Heights count from the rear mounting face.
- Job: pressure shell and frame of an air cylinder, 83 mm long, 30,000 a year.
- Piston: runs in a 32 H8 bore. It stops at 4.5 mm on a slotted flat land 29 mm across.
- Collar: its stop face rests at 69.9 mm and its gasket at 72.8 to 74.8 mm. It needs a 34 mm seat above 78 mm, with a 30° cone below, and a 34 x 1.5 retaining ring whose outer face is at 80.5 mm.
- Front air enters between 69.9 and 70.9 mm.
- Ports: G1/8 on one side, centred at 7.5 and 72.5 mm, studs to 6 mm.
- Mounting: four M5 cap screws on a 34 mm square, from either end, heads sunk.
- Switch nuts: 6 x 1.7 mm, neck 4 mm, on two sides or more.
- Loads: 1.5 MPa; blows of 7,600 N on the rear stop and 6,200 N on the ring.
- Section within 50 x 60 mm.

Screws, switches and ports all want shape along the full length, so I extrude the section in 6063-T6 and machine only the ends, bore and holes. Corner lobes 45 mm across hold the screws. Three sides get rails with a 4.5 mm mouth. The fourth rises to 27 mm from the axis, because a port 9.75 mm deep must still leave 1.2 mm to the bore.

The bore is blind: no rear joint to seal, and the 7,600 N blow goes straight into the wall. The floor is 3.9 mm thick under the stop, with a 1.5 mm corner radius. A 0.6 mm recess behind keeps it off the mounting face.

Each port feeds a 2 mm drilling set off its centre. The front one, at 70.3 mm, opens below the gasket. The rear one, at 4.6 mm, runs level with the floor.

Hard anodising gives a wearing surface. The bore is cut to 32.04 mm, and the coat closes it to size.

CAD program (FreeCAD, mm):

```python
"""Body. Tube and rear end in one piece. Its origin lies in the rear face; the boss points to -X."""

import math
import FreeCAD as App
import Part
from FreeCAD import Vector

BORE = 32
STROKE = 50
EDGE, FINE_EDGE = 0.3, 0.2
ANODISE_ROOM = 0.04
BORE_D = BORE + ANODISE_ROOM
BODY_LENGTH = 33 + STROKE
SQUARE = 45  # over the corner lobes
WALLS = 38.5  # over the side walls between the lobes
CORNER_CIRCLE = 60
LOBE_FLAT_FROM = 14.5  # from the middle of a side; a 45 degree slope falls from here to the wall
BOSS_RISE, BOSS_WIDTH, BOSS_DRAFT = 4.5, 18, 10
SHELF_DROP = 1  # of the shelf beside the boss, under the lobes
RAIL_WIDTH, RAIL_HEIGHT, RAIL_RIB, RAIL_MOUTH, RAIL_FLOOR = 8, 3, 0.8, 4.5, 0.25  # takes a switch's sliding nut
RAIL_SIDES = (-90, 0, 90)
CORNER_R, RAIL_R = 0.5, 0.3
BOSS_TOP = SQUARE / 2 + BOSS_RISE
LOBE_FLAT_TO = math.sqrt(CORNER_CIRCLE**2 - SQUARE**2) / 2
LOBE_FOOT = LOBE_FLAT_FROM - (SQUARE - WALLS) / 2
BOLT_SQUARE, BOLT_HOLE = 34, 5.5
COUNTERBORE, COUNTERBORE_DEPTH = 9, 7
SEAT = 34
SEAT_DEPTH, CONE_ANGLE = 5, 30  # the cone under the seat leads the seals into the bore and stops the collar
RING_GROOVE = 35.7
RING_GROOVE_WIDTH = 1.65
RING_LIP = 2.5
SEAT_Z = BODY_LENGTH - SEAT_DEPTH
RING_GROOVE_Z = BODY_LENGTH - RING_LIP - RING_GROOVE_WIDTH
CONE_RISE = 0.5 / math.tan(math.radians(CONE_ANGLE))  # along the axis, for each mm of diameter
CONE_Z = SEAT_Z - (SEAT - BORE_D) * CONE_RISE
FLOOR_Z, FLOOR_R = 4.5, 1.5
WELL, WELL_DEPTH = 25, 0.2  # left by the drill; the piston lands round it, next to the wall
RECESS, RECESS_DEPTH = BORE, 0.6  # keeps the floor off the mounting face
PORT_THREAD, PORT_PITCH, PORT_CORE = 9.728, 0.907, 8.8
PORT_FULL_THREAD, PORT_DEPTH, PORT_MOUTH = 7, 9.75, 10.5
PORT_THREAD_DEPTH = PORT_FULL_THREAD + 1.5 * PORT_PITCH  # with the lead of a form E bottoming tap
REAR_PORT_Z, FRONT_PORT_Z = 7.5, BODY_LENGTH - 10.5
ORIFICE, ORIFICE_DEPTH = 2, 12.7
REAR_ORIFICE_Z = REAR_PORT_Z - 2.9  # level with the floor, so that it runs along the stress in the corner
FRONT_ORIFICE_Z = FRONT_PORT_Z - 2.2  # clear of the seals


def groove(inner_d, outer_d, z, width):
    """The corners of a ring groove in a half section."""
    return [(inner_d / 2, z), (outer_d / 2, z), (outer_d / 2, z + width), (inner_d / 2, z + width)]


def rounded_face(corners):
    """A face from its corners in order, each a point and a radius; radius 0 leaves the corner sharp."""
    rounds = []
    for i, (point, radius) in enumerate(corners):
        before = (corners[i - 1][0] - point).normalize()
        after = (corners[(i + 1) % len(corners)][0] - point).normalize()
        half_angle = before.getAngle(after) / 2
        setback = radius / math.tan(half_angle)
        middle = point + (before + after).normalize() * (radius / math.sin(half_angle) - radius)
        rounds.append((point + before * setback, middle, point + after * setback))
    edges = []
    for i, (start, middle, end) in enumerate(rounds):
        edges.append(Part.LineSegment(rounds[i - 1][2], start).toShape())
        if corners[i][1]:
            edges.append(Part.Arc(start, middle, end).toShape())
    return Part.Face(Part.Wire(edges))


def body_section():
    """The outline of the extrusion: a square with four lobes, the port boss and three rails."""
    half, wall = SQUARE / 2, WALLS / 2
    shelf = half - SHELF_DROP
    shelf_end = LOBE_FLAT_FROM - SHELF_DROP
    boss_root = BOSS_WIDTH / 2 + (BOSS_TOP - shelf) * math.tan(math.radians(BOSS_DRAFT))
    lobe = [Vector(wall, LOBE_FOOT, 0), Vector(half, LOBE_FLAT_FROM, 0), Vector(half, LOBE_FLAT_TO, 0),
            Vector(LOBE_FLAT_TO, half, 0), Vector(LOBE_FLAT_FROM, half, 0), Vector(LOBE_FOOT, wall, 0)]
    top, floor = wall + RAIL_HEIGHT, wall + RAIL_FLOOR
    rail_half, slot_half, mouth_half = RAIL_WIDTH / 2, RAIL_WIDTH / 2 - RAIL_RIB, RAIL_MOUTH / 2
    rail = [Vector(wall, -rail_half, 0), Vector(top, -rail_half, 0), Vector(top, -mouth_half, 0),
            Vector(top - RAIL_RIB, -mouth_half, 0), Vector(top - RAIL_RIB, -slot_half, 0), Vector(floor, -slot_half, 0),
            Vector(floor, slot_half, 0), Vector(top - RAIL_RIB, slot_half, 0), Vector(top - RAIL_RIB, mouth_half, 0),
            Vector(top, mouth_half, 0), Vector(top, rail_half, 0), Vector(wall, rail_half, 0)]

    outline = []
    for side in RAIL_SIDES:
        turn = App.Rotation(Vector(0, 0, 1), side)
        outline += [(turn.multVec(p), RAIL_R) for p in rail]
        outline += [(turn.multVec(p), CORNER_R) for p in lobe]
    # Beside the boss the lobes end on the shelf, not on the wall
    outline.pop()
    for x, y in ((-shelf, shelf_end), (-shelf, boss_root), (-BOSS_TOP, BOSS_WIDTH / 2),
                 (-BOSS_TOP, -BOSS_WIDTH / 2), (-shelf, -boss_root), (-shelf, -shelf_end)):
        outline.append((Vector(x, y, 0), CORNER_R))
    turn = App.Rotation(Vector(0, 0, 1), 180)
    outline += [(turn.multVec(p), CORNER_R) for p in lobe[1:]]
    return rounded_face(outline)


def countersink(diameter, point, direction):
    """A 90 degree cone, this wide at the point."""
    return Part.makeCone(diameter / 2, 0, diameter / 2, point, direction)


body = body_section().extrude(Vector(0, 0, BODY_LENGTH))

# Blind bore, with the collar seat and the ring groove; recess in the rear face
floor_corner = (BORE_D / 2, FLOOR_Z)
bore = [(0, FLOOR_Z - WELL_DEPTH), (WELL / 2, FLOOR_Z - WELL_DEPTH), (WELL / 2, FLOOR_Z), floor_corner,
        (BORE_D / 2, CONE_Z), (SEAT / 2, SEAT_Z), *groove(SEAT, RING_GROOVE, RING_GROOVE_Z, RING_GROOVE_WIDTH),
        (SEAT / 2, BODY_LENGTH - EDGE), (SEAT / 2 + EDGE, BODY_LENGTH), (0, BODY_LENGTH)]
recess = [(0, 0), (RECESS / 2 + EDGE, 0), (RECESS / 2, EDGE), (RECESS / 2, RECESS_DEPTH), (0, RECESS_DEPTH)]
for half_section in (bore, recess):
    face = rounded_face([(Vector(p[0], 0, p[1]), FLOOR_R if p == floor_corner else 0) for p in half_section])
    body = body.cut(face.revolve(Vector(0, 0, 0), Vector(0, 0, 1), 360))

# Bolt holes
for x in (-BOLT_SQUARE / 2, BOLT_SQUARE / 2):
    for y in (-BOLT_SQUARE / 2, BOLT_SQUARE / 2):
        body = body.cut(Part.makeCylinder(BOLT_HOLE / 2, BODY_LENGTH, Vector(x, y, 0)))
        for z, inward in ((BODY_LENGTH, Vector(0, 0, -1)), (0, Vector(0, 0, 1))):
            end = Vector(x, y, z)
            body = body.cut(Part.makeCylinder(COUNTERBORE / 2, COUNTERBORE_DEPTH, end, inward))
            body = body.cut(countersink(COUNTERBORE + 2 * FINE_EDGE, end, inward))
            body = body.cut(countersink(BOLT_HOLE + 2 * EDGE, end + inward * COUNTERBORE_DEPTH, inward))

# Ports, each with its drilling into the bore
inward = Vector(1, 0, 0)
for port_z, orifice_z in ((REAR_PORT_Z, REAR_ORIFICE_Z), (FRONT_PORT_Z, FRONT_ORIFICE_Z)):
    port = Vector(-BOSS_TOP, 0, port_z)
    body = body.cut(Part.makeCylinder(PORT_CORE / 2, PORT_DEPTH, port, inward))
    body = body.cut(Part.makeCylinder(PORT_THREAD / 2, PORT_THREAD_DEPTH, port, inward))
    body = body.cut(countersink(PORT_MOUTH, port, inward))
    body = body.cut(Part.makeCylinder(ORIFICE / 2, ORIFICE_DEPTH, Vector(-BOSS_TOP, 0, orifice_z), inward))

result = body
Part.show(result)
```
